- Turns a reducer's torque into belt thrust; the reducer may sit at either end. Distances are along the axis from the belt's middle.
- Belt: HTD 5M, 25 mm wide, half a turn of wrap, 130 mm per turn.
- Two bearings, 30 mm bore and 9 wide, inner faces at ±16.5, each pressed on from its own end.
- Loose belt flanges sit on the same diameter, from ±13.5 to ±16.5.
- Coupling: a 30 mm polyurethane spider with six lobes, from 26 to 37.5 at the chosen end. The opposite hub has three 40° jaws.
- Nothing may pass 37.5, where a cover may lie.
- 15.5 N m at starts and stops, up to 2.2 kN of belt pull across the axis, 923 rpm.
- 400 a year.

130 mm a turn at 5 mm pitch is 26 teeth. Pulley bar with that tooth form is a stock item in 6061-T6, so I saw it 30 mm over length, for the chuck to grip, and cut no teeth.

The teeth stay over the middle 27 mm. Both ends are turned in one chucking to journals of 30.01 mm, tight in the turning inner rings, and the gripped stub is then parted off.

Each end carries three 40° jaws, milled from the solid, so there is no key or separate coupling half. They are 29.4 mm across, because the bearings have to pass over them, and 10.5 mm long, ending 1 mm short of the limit. At a mean radius of 11.4 mm, 15.5 N m puts 455 N on each jaw. Over a flank of 6.7 × 10.5 mm that is 6.5 MPa on the spider.

Black anodising gives the aluminium teeth some protection from belt wear.

The model, in CadQuery:

```python
"""Drive pulley. Three coupling jaws at each end, so that the motor goes on either side."""

import math
import cadquery as cq

LEAD_IN = 0.5
LENGTH = 670
AXIS_OUT = 37
PULLEY_X = LENGTH / 2 + AXIS_OUT
BEARING_6906 = (30, 47, 9, 35.2)
JOURNAL_D = BEARING_6906[0] + 0.01  # k6: the ring that turns sits tight
BELT_PITCH = 5
BELT_CORD = 0.57
TEETH = 26
LEAD = TEETH * BELT_PITCH
PITCH_R = LEAD / (2 * math.pi)
PULLEY_R = PITCH_R - BELT_CORD
TOOTH_GAP_R, TOOTH_GAP_DEPTH, TOOTH_TIP_R = 1.6, 2.2, 0.45  # HTD 5M groove
PULLEY_W, PULLEY_L = 27, 52
JAWS, JAW_ANGLE, JAW_L, JAW_ROOT_D, JAW_D, JAW_AT = 3, 40, 10.5, 16, 29.4, 150
CARRIAGE_X = -4
CLAMP_X = 31.5
FIRST_RUN = CARRIAGE_X - CLAMP_X + PULLEY_X  # from the belt's first end to the drive pulley
PULLEY_TURN = 90 + 360 * (-FIRST_RUN % BELT_PITCH) / LEAD  # its grooves mesh with the belt's teeth
JAW_PHASE = round(JAW_AT - PULLEY_TURN)


def both_ends(points):
    """A half section given for +z, completed by its mirror image."""
    return [(r, -z) for r, z in points[::-1]] + list(points)


def pulley_bar():
    """Timing pulley bar; a tooth stands on +x."""
    gaps = (
        cq.Workplane("XY")
        .polarArray(PULLEY_R, 180 / TEETH, 360, TEETH)
        .slot2D(2 * TOOTH_GAP_DEPTH, 2 * TOOTH_GAP_R)
        .extrude(PULLEY_W / 2, both=True)
    )
    return (
        cq.Workplane("XY")
        .circle(PULLEY_R)
        .extrude(PULLEY_W / 2, both=True)
        .cut(gaps)
        .edges("|Z")
        .filter(lambda e: math.hypot(e.Center().x, e.Center().y) > PULLEY_R - 0.01 and abs(e.Center().y) > 0.01)
        .fillet(TOOTH_TIP_R)
    )


def pulley_body():
    """Toothed in the middle, with a journal at each end."""
    journals = (
        cq.Workplane("XZ")
        .polyline(both_ends([(JOURNAL_D / 2, PULLEY_L / 2 - LEAD_IN), (JAW_D / 2, PULLEY_L / 2), (0, PULLEY_L / 2)]))
        .close()
        .revolve(360, (0, 0, 0), (0, 1, 0))
    )
    return pulley_bar().union(journals)


def coupling_jaw():
    """One jaw, on +x."""
    def at(d, side):
        a = math.radians(side * JAW_ANGLE / 2)
        return d / 2 * math.cos(a), d / 2 * math.sin(a)

    return (
        cq.Workplane("XY")
        .moveTo(*at(JAW_ROOT_D, -1))
        .lineTo(*at(JAW_D, -1))
        .threePointArc(at(JAW_D, 0), at(JAW_D, 1))
        .lineTo(*at(JAW_ROOT_D, 1))
        .threePointArc(at(JAW_ROOT_D, 0), at(JAW_ROOT_D, -1))
        .close()
        .extrude(JAW_L)
    )


jaw = coupling_jaw()
pulley = pulley_body()
for z in (-PULLEY_L / 2 - JAW_L, PULLEY_L / 2):
    for i in range(JAWS):
        pulley = pulley.union(
            jaw.rotate((0, 0, 0), (0, 0, 1), JAW_PHASE + i * 360 / JAWS).translate((0, 0, z))
        )

result = pulley
```
